A cover closes the back of a stepper motor over its brake, keeps out water jets (IP65) and takes knocks in the parcel. Depths run back from its joint with the brake adapter.
- Adapter: boss 51.6 mm, 2.5 deep; M3 threads, 6 deep, at (-17, -26) and quarter turns; O-ring 54x1 at the joint.
- Brake: 48 mm diameter to depth 27.5; its screw heads reach 30.
- Cable outlet on the -x side: flat seat 29.4 from the axis; outlet 26 wide and 12 high, centred at depth 8; two M2 screws 10 mm either side of centre, entering 3 mm.
- Brake socket: 5.6x3.5, mouth 24.8 from the axis, centred at depth 9.9; its plug must pass.
- Outline 60 mm square, corner recesses 9.5 deep, root R4.5.
- Overall depth up to 40 mm.
- 20,000 a year.

A deep cup in this number is a die casting, here in A380. The brake room opens to the front and the screw pockets to the back, so two die halves form it without side cores. The room narrows by 1.7 degrees and still leaves about 1 mm around the brake at its floor. The cover is 35 mm deep with a 2 mm floor, which clears the brake's screw heads by 3 mm.

The four M3 heads sit in pockets 18.5 mm high, inside the square, so the screws clamp only 16.5 mm of metal. The joint is faced and grooved 0.75 mm deep for the O-ring.

The outlet's seat is milled flat, with a 6.4 x 4 mm window for the plug. The M2 holes lie outside the outlet's gasket, so they are blind, with 3.6 mm of thread. The back edge is rounded to 1 mm.

CAD program (build123d, mm):

```python
"""Rear cover: z = 0 is its back, and the joint with the brake adapter lies at z = 35."""

from math import cos, radians, sin, tan
from types import SimpleNamespace
from build123d import *

FRAME = 60
LOBE = 41  # width of a side between the corner recesses
LOBE_R, RECESS_R = 2, 4.5
COVER_EDGE_R = 1
COVER_H = 35
SCREW_ALONG, SCREW_OUT = 17, 26  # one screw in each lobe
COVER_POCKET_H, COVER_POCKET_R = 18.5, 3.8
DRAFT = 1
STOCK = 0.5
CLEARANCE = {2: 2.3, 2.5: 2.9, 3: 3.4}
PITCH = {2: 0.4, 2.5: 0.45, 3: 0.5, 4: 0.7}
OUTLET_SCREW = 2
CORD, GROOVE_W, GROOVE_H = 1, 1.5, 0.75  # O-rings, squeezed by a quarter
BODY_RING = 54
BRAKE_SOCKET = SimpleNamespace(ways=("24V", "0V"), pitch=2, w=5.6, h=3.5, deep=5.9, mouth=24.8)
ADAPTER_BOSS_H = 2.5
COVER_ROOM_R, COVER_FLOOR, COVER_CORE_DRAFT = 26, 2, 1.7
PLATE_T = 1.9
DISC_T = 3.2
ARMATURE_T = 2.9
BRAKE_GAP = 0.15
SOCKET_SEAT_H = 1
PAD_X = 29.4
OUTLET_SCREW_X = 10
BRAKE_OUTLET = SimpleNamespace(z=27, cable=6, collar=9, below=6, above=6, sealed=6, screw_y=0, shelf=-6, wall=1.3, flange=(11.4, 8.9))
BRAKE_WINDOW = SimpleNamespace(w=6.4, h=4, r=1.5)
WINDOW_DEPTH = 5.6
Z_ADAPTER = COVER_H
Z_PLATE = Z_ADAPTER - ADAPTER_BOSS_H - PLATE_T
Z_DISC = Z_PLATE - DISC_T
Z_ARMATURE = Z_DISC - ARMATURE_T
Z_POLE_FACE = Z_ARMATURE - BRAKE_GAP
Z_BRAKE_SOCKET = Z_POLE_FACE - SOCKET_SEAT_H + BRAKE_SOCKET.h / 2


def turn(x, y, angle):
    a = radians(angle)
    return x * cos(a) - y * sin(a), x * sin(a) + y * cos(a)


def lean(height, angle):
    return height * tan(radians(angle))


QUARTERS = (0, 90, 180, 270)
TIE_SCREWS = [turn(-SCREW_ALONG, -SCREW_OUT, a) for a in QUARTERS]
OUTLET_TAP = 3.6


def half_section(points):
    """A profile to revolve about z: corners (r, z), or (r, z, radius) where rounded."""
    with BuildSketch() as profile:
        Polygon(*[p[:2] for p in points], align=None)
        for r, z, radius in (p for p in points if len(p) == 3):
            fillet(profile.vertices().sort_by_distance((r, z, 0))[0], radius)
    return Plane.XZ * profile.sketch


def ring_section(inner_r, outer_r, z0, z1, edge=0):
    """The section of a ring, its four edges broken by edge."""
    if not edge:
        return half_section([(inner_r, z0), (outer_r, z0), (outer_r, z1), (inner_r, z1)])
    return half_section([(inner_r + edge, z0), (outer_r - edge, z0), (outer_r, z0 + edge), (outer_r, z1 - edge),
                         (outer_r - edge, z1), (inner_r + edge, z1), (inner_r, z1 - edge), (inner_r, z0 + edge)])


def groove_section(ring_bore, z0):
    middle = (ring_bore + CORD) / 2
    return ring_section(middle - GROOVE_W / 2, middle + GROOVE_W / 2, z0, z0 + GROOVE_H)


def blind_hole(d, depth, drill, beyond):
    """A tapped or reamed hole down from z = 0; its drill runs on beyond it and ends in a 118 degree point."""
    end = -depth - beyond
    with BuildPart() as hole:
        revolve(half_section([(0, 0), (d / 2, 0), (d / 2, -depth), (drill / 2, -depth), (drill / 2, end), (0, end - lean(drill / 2, 31))]), Axis.Z)
    return hole.part


def tapped_hole(d, depth):
    return blind_hole(d, depth, d - PITCH[d], 1.6 * PITCH[d])


def body_outline(z=0, grow=0):
    """The square with its four corner recesses, which let a key reach the mounting screws."""
    with BuildSketch() as outline:
        Rectangle(FRAME + 2 * grow, LOBE + 2 * grow)
        Rectangle(LOBE + 2 * grow, FRAME + 2 * grow)
        fillet(outline.vertices().group_by(lambda v: round(abs(v.X) + abs(v.Y), 3))[0], RECESS_R - grow)
        fillet(outline.vertices().group_by(lambda v: round(abs(v.X) + abs(v.Y), 3))[-1], LOBE_R + grow)
    return Pos(0, 0, z) * outline.sketch


def screw_pockets(z, radius):
    """The four lobes that are cut back for screw heads."""
    size = 12
    with BuildSketch(Plane.XY.offset(z)) as pockets:
        for a in QUARTERS:
            with Locations(turn(radius - SCREW_ALONG - size / 2, radius - SCREW_OUT - size / 2, a)):
                RectangleRounded(size, size, radius)
    return pockets.sketch


def side_plane(x, z):
    """A face on the outlet side: its x runs toward the viewer, its y up, its z away from the motor."""
    return Plane(origin=(-x, 0, z), x_dir=(0, -1, 0), z_dir=(-1, 0, 0))


def outlet_screws(outlet):
    return [(side * OUTLET_SCREW_X, outlet.screw_y) for side in (-1, 1)]


def outlet_taps(outlet, z):
    """Blind, since they lie outside the gasket; z is the cable's height on the piece."""
    hole = tapped_hole(OUTLET_SCREW, OUTLET_TAP)
    return [Location(side_plane(PAD_X, z)) * Pos(x, y) * hole for x, y in outlet_screws(outlet)]


def cover_casting():
    top = COVER_H + STOCK
    with BuildPart() as casting:
        extrude(body_outline(top, lean(STOCK, DRAFT)), amount=-top, taper=DRAFT)
        extrude(screw_pockets(COVER_POCKET_H, COVER_POCKET_R), amount=-COVER_POCKET_H, taper=-1.5, mode=Mode.SUBTRACT)
        fillet(casting.edges().group_by(Axis.Z)[0], COVER_EDGE_R)
        revolve(half_section([(0, COVER_FLOOR), (COVER_ROOM_R - lean(COVER_H - COVER_FLOOR, COVER_CORE_DRAFT), COVER_FLOOR, 1.5),
                              (COVER_ROOM_R + lean(STOCK, COVER_CORE_DRAFT), top), (0, top)]), Axis.Z, mode=Mode.SUBTRACT)
    return casting.part


COVER_PAD_FROM = BRAKE_OUTLET.z - BRAKE_OUTLET.below - 0.5

pad = side_plane(PAD_X, BRAKE_OUTLET.z)
with BuildPart() as cover:
    add(cover_casting())
    split(bisect_by=Plane.XY.offset(COVER_H), keep=Keep.BOTTOM)
    revolve(groove_section(BODY_RING, COVER_H - GROOVE_H), Axis.Z, mode=Mode.SUBTRACT)
    with Locations(*TIE_SCREWS):
        Hole(CLEARANCE[3] / 2)
    # flat for the outlet, with the plug's window and two tapped holes
    with BuildSketch(pad), Locations((0, COVER_PAD_FROM - BRAKE_OUTLET.z)):
        Rectangle(FRAME, COVER_H, align=(Align.CENTER, Align.MIN))
    extrude(amount=1, mode=Mode.SUBTRACT)
    with BuildSketch(pad), Locations((0, Z_BRAKE_SOCKET - BRAKE_OUTLET.z)):
        RectangleRounded(BRAKE_WINDOW.w, BRAKE_WINDOW.h, BRAKE_WINDOW.r)
    extrude(amount=-WINDOW_DEPTH, mode=Mode.SUBTRACT)
    add(outlet_taps(BRAKE_OUTLET, BRAKE_OUTLET.z), mode=Mode.SUBTRACT)

result = cover.part
```
